The lower shell of a pool robot, 30,000 a year, collects dirt in chlorinated water and sun, and hangs from two latches when snatched out full, with 70 N on each. From the pool floor and the centre, x along travel: a 340 x 328 mm lid lands on a seam 94 mm high at the ends and 64 mm at the sides, its 2.7 mm tongue over a 3 mm filter; latches hinge at y ±157, height 58, and hook under the shell 21 mm from there, 25 to 37° inward from straight below; and a water-cooled can 106 mm across hangs in the middle down to 22. The filter's collar lies on the rim round the can at height 89.5, under the can's gasket, and two grooves under it, 4 mm wide and 1 mm high, let the air out. Wheel forks have 9 mm pegs, fixed at (0, ±127.5, 43.3), and steering 20° each way in 2.5° clicks at (±121, 0, 49.8), inlet throats of 12.5 x 84 mm stand at (79, 40) and (-79, -40), 36 mm drain valves at (78, -48) and (-78, 48), and steel bars of 100 x 30 x 20 mm must lie dry at y ±82. Three 2.9 mm screws, 34 mm apart at x ±64.5, hold a strip over each inlet's soft lip and flap; a screen is welded over each drain, and a 2 mm O-ring, squeezed to 1.6 mm, brakes each steering peg.

The shell is moulded in ASA, which stands sun and pool water, with 2.5 mm walls and its parting along the seam. A ledge 5.7 mm below the seam takes the filter and the lid's tongue. The middle is an open well, just over 1 mm clear of the can at its top, so pool water reaches the can once the grooves under the filter's collar have let the air out.

Hung from two points, an open bowl bends oval. Four webs, about 2 mm thick at the foot and 1.1 mm at the top, run from the well through the end walls of the ballast pockets to the sides. At each latch two bars offer its hooks 3.5 mm of hold, on faces that lean past centre, so the load pulls the latch shut. A keeper between them is there for a snap.

The pockets are closed boxes, open only at the top for a cover. Each fork has a peg socket. The fixed forks also get a round locating hole; the steering forks get a curved slot that ends their travel, and notches every 2.5°.

The part in build123d (millimetres):

```python
"""Tub."""

import math
from functools import cache
from build123d import *

WALL, THIN, DRAFT = 2.5, 2, 1
BODY_A, BODY_B = 170, 164
SEAM_Z, CROWN_R, CROWN_Y, FLANK_R = 94, 680, 80, 250
FLOOR_Z, FLOOR_R = 15, 96
BOWL = [(169.8, 91, 61), (163.5, 77, 52.5), (156, 61, 44), (146, 44, 34), (134, 29.5, 25.3), (117, 19.5, 18.3), (FLOOR_R, FLOOR_Z, FLOOR_Z)]
LID_FLAT_R = 79
BEAD_OUT, BEAD_H, SEAM_GAP = 0.5, 3.6, (1.3, 0.9)  # the bead round the tub's rim, and the depth and height of the groove over it
TONGUE_A, TONGUE_H, RIM_PLAY, FLAT_Y = 165.9, 2.7, 0.4, 150
FILTER_T = 3
LEDGE = -TONGUE_H - FILTER_T
LATCH_Y = 156.8
LATCH_Z = 57.6
LATCH_W = 49
HOOK_X, CATCH_R, CATCH_ANGLES, PAST_CENTRE = (11.2, 16), 21, (25, 37), 0.4
KEEPER = (-12.3, -17)
SIDE_Y, SIDE_R = 127.5, 19
END_X, END_R, STEER = 121, 22, 20
END_LIFT = 0.5  # of the end wheels, when the robot is level
FORK_T = 3
FORK_CLEAR = 2.3
SIDE_SEAT, END_SEAT = (2 * r + lift + FORK_CLEAR + FORK_T for r, lift in ((SIDE_R, 0), (END_R, END_LIFT)))
CLICK_STEP = 2.5
CLICK_R = 21.5
CLICK_H = 0.35
PEG_D, PEG_H, KEY_D, KEY_X, BRAKE_CORD = 9, 16, 3, 11, 2
SIDE_SOCKET_H, END_SOCKET_H = PEG_H + 0.2, PEG_H - 0.8 * BRAKE_CORD
SIDE_WELL, END_WELL_D, END_WELL_X = (44, 38), 45, END_X - 2
INLET_X, INLET_Y, INLET_Z, THROAT, THROAT_X = 64.5, 40, 30, (12.5, 84), 14.5
LIP_WALL = 1.2
LIP_FLANGE = 1.5
HUMP_X = 8.5
HUMP = (29, 91)
INLET_SCREWS = (-34, 0, 34)
RUBBER_T = 1
SPACER_D, STRIP_Z = 5, LIP_FLANGE + 0.8 * RUBBER_T  # the strip is screwed down onto spacers, and squeezes the rubber by a fifth
DRAIN_X, DRAIN_Y, DRAIN_Z, VALVE_D, STEM_D, GRILLE = 78, -48, 20.5, 36, 4.4, (11.5, 7)
SCREEN_R = 21
SCREEN_Z = 6.5
BALLAST, BALLAST_Y, BALLAST_Z, POCKET_PLAY, POCKET_H = (100, 30, 20), 82, 21, 0.6, 21.5  # each bar lies dry under a welded cover
WELL_R = 54.2
WELL_Z = 89.5
WEB_Z, WEB_RISE, WEB_TURN, HORN_ROOM = 62, 24, 10, 3  # the webs dip beside the ballast's covers, for the welding horn
PILOT = 2.4
BOSS = 6.5


def turned(profile):
    """A solid of revolution about Z, from its (radius, height) outline."""
    return Solid.revolve(Face(Wire.make_polygon([(r, 0, z) for r, z in profile])), 360, Axis.Z)


def post(d, z0, z1, draft=DRAFT):
    """A round post or hole that is d across at z0 and narrows toward z1."""
    return turned([(0, z0), (d / 2, z0), (d / 2 - abs(z1 - z0) * math.tan(math.radians(draft)), z1), (0, z1)])


def block(x, y, z0, z1, corner=0.0, draft=DRAFT):
    """A rib, pad or pocket that is x by y at z0 and narrows toward z1."""
    way = math.copysign(1, z1 - z0)
    base = Face.make_rect(x, y, Plane((0, 0, z0), x_dir=(1, 0, 0), z_dir=(0, 0, way)))
    base = base.fillet_2d(corner, base.vertices()) if corner else base
    return Solid.extrude_taper(base, (0, 0, z1 - z0), draft) if draft else Solid.extrude(base, (0, 0, z1 - z0))


def pilot(z0, z1):
    """The hole for a thread-forming screw that enters at z0, with its lead-in."""
    lead, taper = z0 + math.copysign(0.5, z1 - z0), abs(z1 - z0) * math.tan(math.radians(0.55))
    return turned([(0, z0), (PILOT / 2 + 0.35, z0), (PILOT / 2, lead), (PILOT / 2 - taper, z1), (0, z1)])


def across(points, x0, x1):
    """A (y, z) outline drawn out from x0 to x1."""
    return Solid.extrude(Face(Wire.make_polygon([(x0, y, z) for y, z in points])), (x1 - x0, 0, 0))


def both(place=Pos()):
    """A place and its twin, half a turn round the robot."""
    return [place, Rot(0, 0, 180) * place]


def drop(y):
    """How far the seam lies below its crown at y: a wide arc, then a tighter one on each flank."""
    y, bend = abs(y), math.asin(CROWN_Y / CROWN_R)
    if y <= CROWN_Y:
        return CROWN_R - math.sqrt(CROWN_R**2 - y**2)
    return CROWN_R - (CROWN_R - FLANK_R) * math.cos(bend) - math.sqrt(FLANK_R**2 - (y - (CROWN_R - FLANK_R) * math.sin(bend)) ** 2)


def below_seam(lift=0.0, reach=215):
    """All that lies under the seam's saddle, raised by lift."""
    at = lambda y: (-reach, y, SEAM_Z + lift - drop(y))
    arcs = [Edge.make_three_point_arc(at(a), at((a + b) / 2), at(b)) for a, b in ((-reach, -CROWN_Y), (-CROWN_Y, CROWN_Y), (CROWN_Y, reach))]
    base = Wire.make_polygon([at(reach), (-reach, reach, -60), (-reach, -reach, -60), at(-reach)], close=False)
    return Solid.extrude(Face(Wire(arcs + base.edges())), (2 * reach, 0, 0))


def half_width(a):
    """Half the width of a plan line whose half length is a: round as far out as LID_FLAT_R, and oval at the rim."""
    return a - (BODY_A - BODY_B) * max(a - LID_FLAT_R, 0) / (BODY_A - LID_FLAT_R)


def closed_curve(points):
    return Wire([Edge.make_spline([Vector(p) for p in points], periodic=True, parameters=list(range(len(points) + 1)))])


def ring(a, z_end, z_side=None, count=24):
    """A closed line round the body that dips with the saddle."""
    dip = 0 if z_side is None else (z_end - z_side) / drop(BODY_B)
    turns = [math.radians(187 + 360 * k / count) for k in range(count)]
    return closed_curve([(a * math.cos(t), half_width(a) * math.sin(t), z_end - dip * drop(BODY_B * math.sin(t))) for t in turns])


def skinned(*runs):
    """A solid through runs of closed lines, smooth within a run and creased between runs; the first and last line are flat."""
    faces = [Face(runs[0][0]), Face(runs[-1][-1])] + [face for run in runs for face in Shell.make_loft(run, len(run) == 2).faces()]
    return Solid(Shell(faces)).fix()


def inward(rows, wall):
    """Rows of a skin, moved toward the inside of the body by wall."""
    moved = []
    for k, (a, z_end, z_side) in enumerate(rows):
        before, after = rows[max(k - 1, 0)], rows[min(k + 1, len(rows) - 1)]
        end, side = (math.atan2(after[i] - before[i], before[0] - after[0]) for i in (1, 2))
        step = wall * abs(math.sin((end + side) / 2))
        sink = [math.copysign(wall / math.cos(slope) - step * abs(math.tan(slope)), slope) for slope in (end, side)]
        moved.append((a - step, z_end - sink[0], z_side - sink[1]))
    return moved


@cache
def bowl(wall=0.0):
    """The tub's outer shape, or the same less a wall; it runs on past the seam."""
    rows = inward(BOWL, wall)[:-1] + [(FLOOR_R, FLOOR_Z + wall, FLOOR_Z + wall)]
    lines = [ring(*row) for row in rows]
    return skinned([ring(rows[0][0] + 0.5, SEAM_Z + 10), lines[0]], lines)


def oval(a, low=5, high=SEAM_Z + 16):
    """An upright wall round the rim, a from the centre at the seam's middle height, with draft toward the floor."""
    lean = lambda z: (z - SEAM_Z + drop(BODY_B) / 2) * math.tan(math.radians(0.6))
    return Solid.make_loft([Wire.make_ellipse(a + lean(z), half_width(a) + lean(z), Plane.XY.offset(z)).rotate(Axis.Z, 180) for z in (low, high)], True)


def saddle_slab(low, high):
    return below_seam(high) - below_seam(low, 216)


SIDE_FORKS = both(Pos(0, SIDE_Y, SIDE_SEAT))
END_FORKS = both(Pos(END_X, 0, END_SEAT))
INLETS = both(Pos(INLET_X, INLET_Y, INLET_Z))
DRAINS = both(Pos(DRAIN_X, DRAIN_Y, DRAIN_Z))
WEIGHTS = both(Pos(0, BALLAST_Y, BALLAST_Z))
LATCHES = both(Pos(0, LATCH_Y, LATCH_Z))
CLICKS = round(STEER / CLICK_STEP)


def click_tooth(height, length):
    """From an end fork's seat: a notch for the ridge with which the fork clicks."""
    return across([(-height, 0), (0, height), (height, 0)], -CLICK_R - length / 2, length / 2 - CLICK_R)


def tub_hollows(wall=0.0):
    """What is sunk into the tub from outside, grown by a wall: central well, wheel wells, latch bays, inlet humps and drain seats."""
    low, grow = FLOOR_Z - 5, 2 * wall
    well = turned([(0, low), (WELL_R + 1.2 + wall, low), (WELL_R + wall, WELL_Z), (WELL_R + wall - 0.3, WELL_Z + 20), (0, WELL_Z + 20)])
    side = Pos(0, FLAT_Y - WALL - SIDE_WELL[1] / 2) * block(SIDE_WELL[0] + grow + 1, SIDE_WELL[1] + grow + 1, low, SIDE_SEAT + wall, 7 + wall)
    bay = Pos(0, FLAT_Y + 14.5) * block(LATCH_W + 4 + grow, 30 + grow, low, SEAM_Z - 15, 1.5 + wall, 0.7)
    end = Pos(END_WELL_X) * post(END_WELL_D + 1.4 + grow, low, END_SEAT + wall)
    hump = Pos(INLET_X + HUMP_X, INLET_Y) * block(HUMP[0] + grow + 0.6, HUMP[1] + grow + 0.6, low, INLET_Z - WALL + wall, 3 + wall)
    drain = Pos(DRAIN_X, DRAIN_Y) * post(VALVE_D + 4 + grow, low, DRAIN_Z + wall, 3)
    return [well] + [place * hollow for hollow in (side, bay, end, hump, drain) for place in both()]


def swung(angle, r):
    """The point r from a latch's pins, so many degrees inward from straight below them."""
    return -r * math.sin(math.radians(angle)), -r * math.cos(math.radians(angle))


def catch_bars():
    """From a latch's hinge: the two bars that it hooks under, and between them the keeper that it snaps behind."""
    outer, inner, top = swung(CATCH_ANGLES[0], CATCH_R), swung(CATCH_ANGLES[1], CATCH_R - PAST_CENTRE), SIDE_SEAT + 1 - LATCH_Z
    x0, x1, wall = HOOK_X[0] - 0.5, HOOK_X[1] + 1.5, FLAT_Y - 1 - LATCH_Y
    bar = across([inner, outer, (outer[0] + 0.4, outer[1] + 0.2), (wall, KEEPER[1]), (wall, top), (inner[0] - 0.1, top)], -x1, x1)
    keeper = across([KEEPER, (wall, KEEPER[1]), (wall, top), (KEEPER[0] - 0.1, top)], -x0 - 0.2, x0 + 0.2)
    return [keeper] + [bar & Pos(side * (x0 + x1) / 2) * block(x1 - x0 + 0.2, 60, top, -CATCH_R) for side in (-1, 1)]


def pocket_size(wall=0.0):
    return [size + 2 * (POCKET_PLAY + wall) for size in BALLAST[:2]]


def tub_webs():
    """Each end wall of a pocket runs on as a web to the tub's side and, at a slant, to the central well; it rises toward both."""
    thick, low, end, turn = THIN + 0.1, BALLAST_Z + POCKET_H, FLAT_Y - WALL / 2, math.radians(WEB_TURN)
    length, width = pocket_size(thick)
    near, far = (BALLAST_Y + side * (width / 2 + HORN_ROOM) for side in (-1, 1))
    knee = BALLAST_Y - (width - thick) / 2
    face = lambda x, y: [(x - y * math.tan(turn), 0), (x, y), (x, BODY_B)]
    mitre = thick / 2 * math.tan(turn / 2)
    with BuildPart() as webs:
        with BuildSketch(Plane.XY.offset(BALLAST_Z - 8)):
            Polygon(*face(length / 2, knee - mitre), *face(length / 2 - thick, knee + mitre)[::-1], align=None)
        extrude(amount=WEB_Z, taper=0.6)
        add(across([(0, 0), (end, 0), (end, WEB_Z), (far + WEB_RISE, WEB_Z), (far, low), (near, low), (near - WEB_RISE, WEB_Z), (0, WEB_Z)], 0, BODY_A), mode=Mode.INTERSECT)
        add(tub_hollows(WALL / 2)[0], mode=Mode.SUBTRACT)
        mirror(about=Plane.XZ)
        mirror(about=Plane.YZ)
    return webs.solids()


@cache
def make_tub():
    with BuildPart() as room:
        add(bowl(WALL) & oval(TONGUE_A - 2))
        with Locations(both(Pos(0, FLAT_Y - WALL / 2))):
            add(block(130, WALL + 0.5, 30, SEAM_Z - 20, draft=0.5), mode=Mode.SUBTRACT)
        add(oval(TONGUE_A + RIM_PLAY) - below_seam(LEDGE))
        add(tub_hollows(WALL), mode=Mode.SUBTRACT)
    with BuildPart() as tub:
        add([bowl() & below_seam(), oval(BODY_A + BEAD_OUT) & saddle_slab(-BEAD_H, -SEAM_GAP[1] / 2)])
        add(saddle_slab(-SEAM_GAP[1], 1) - oval(BODY_A - SEAM_GAP[0]), mode=Mode.SUBTRACT)
        add(tub_hollows(), mode=Mode.SUBTRACT)
        add(room.part, mode=Mode.SUBTRACT)
        add([place * bar for place in LATCHES for bar in catch_bars()])
        add(post(2 * WELL_R + 20, WELL_Z, SEAM_Z + 5, 0), mode=Mode.SUBTRACT)
        add(block(LATCH_W + 20, 2 * FLAT_Y + 2, 50, SEAM_Z - 15, draft=0) - below_seam(LEDGE) - block(100, 270, 40, SEAM_Z, draft=0), mode=Mode.SUBTRACT)
        # Sockets for the forks' pegs: the side forks are clamped and keyed, the end forks turn as far as a slot lets them.
        for forks, height in ((SIDE_FORKS, SIDE_SOCKET_H), (END_FORKS, END_SOCKET_H)):
            with Locations(forks):
                add(post(PEG_D + 5.4, 1, height))
                add(turned([(0, 0), (PEG_D / 2 + 0.8, 0), (PEG_D / 2 + 0.25, 0.6), (PEG_D / 2 + 0.05, PEG_H + 1), (0, PEG_H + 1)]), mode=Mode.SUBTRACT)
        with Locations([place * Pos(-KEY_X) for place in SIDE_FORKS]):
            add(post(KEY_D + 0.3, -1, WALL + 1, 0), mode=Mode.SUBTRACT)
        with BuildSketch(Plane.XY.offset(END_SEAT - 1)):
            with Locations(both(Pos(END_X))):
                SlotArc(Edge.make_circle(KEY_X, start_angle=180 - STEER + 0.8, end_angle=180 + STEER - 0.8), KEY_D + 0.3)
        extrude(amount=WALL + 2, mode=Mode.SUBTRACT)
        with Locations([place * Rot(0, 0, k * CLICK_STEP) for place in END_FORKS for k in range(-CLICKS, CLICKS + 1)]):
            add(click_tooth(CLICK_H + 0.05, 3), mode=Mode.SUBTRACT)
        # Inlets, and bosses for the strips that clamp their lips and flaps
        with Locations([place * Pos(THROAT_X) for place in INLETS]):
            add(block(*[size + 2 * LIP_WALL + 0.8 for size in THROAT], -WALL - 1, 1, 2 + LIP_WALL, 0), mode=Mode.SUBTRACT)
        with Locations([place * Pos(0, y) for place in INLETS for y in INLET_SCREWS]):
            add([post(BOSS - 0.5, -1, -8), post(SPACER_D, 0, STRIP_Z)])
            add(pilot(STRIP_Z, -6.5), mode=Mode.SUBTRACT)
        # Drain grilles, each with a rim for its screen
        with Locations(DRAINS):
            add(turned([(SCREEN_R - THIN - 0.1, WALL), (SCREEN_R, WALL), (SCREEN_R - 0.1, SCREEN_Z - 0.4), (SCREEN_R - 0.5, SCREEN_Z), (SCREEN_R - THIN, SCREEN_Z)]))
            add(post(STEM_D + 0.1, -1, WALL + 1, 0), mode=Mode.SUBTRACT)
            with PolarLocations(GRILLE[0], 8):
                add(post(GRILLE[1], -1, WALL + 1, 0), mode=Mode.SUBTRACT)
        # Pockets for the ballast, which lies on two ribs
        walls = block(*pocket_size(THIN + 0.1), -8, POCKET_H, 2.5, 0.6) - block(*pocket_size(), POCKET_H, -8, 0.6, 0.6)
        ribs = [Pos(x) * block(1.9, BALLAST[1] + 3, -8, 0) for x in (-35, 35)]
        add([place * (walls + ribs) & bowl(1) for place in WEIGHTS])
        add([web & bowl(1) for web in tub_webs()])
    return tub.part


result = make_tub()
```
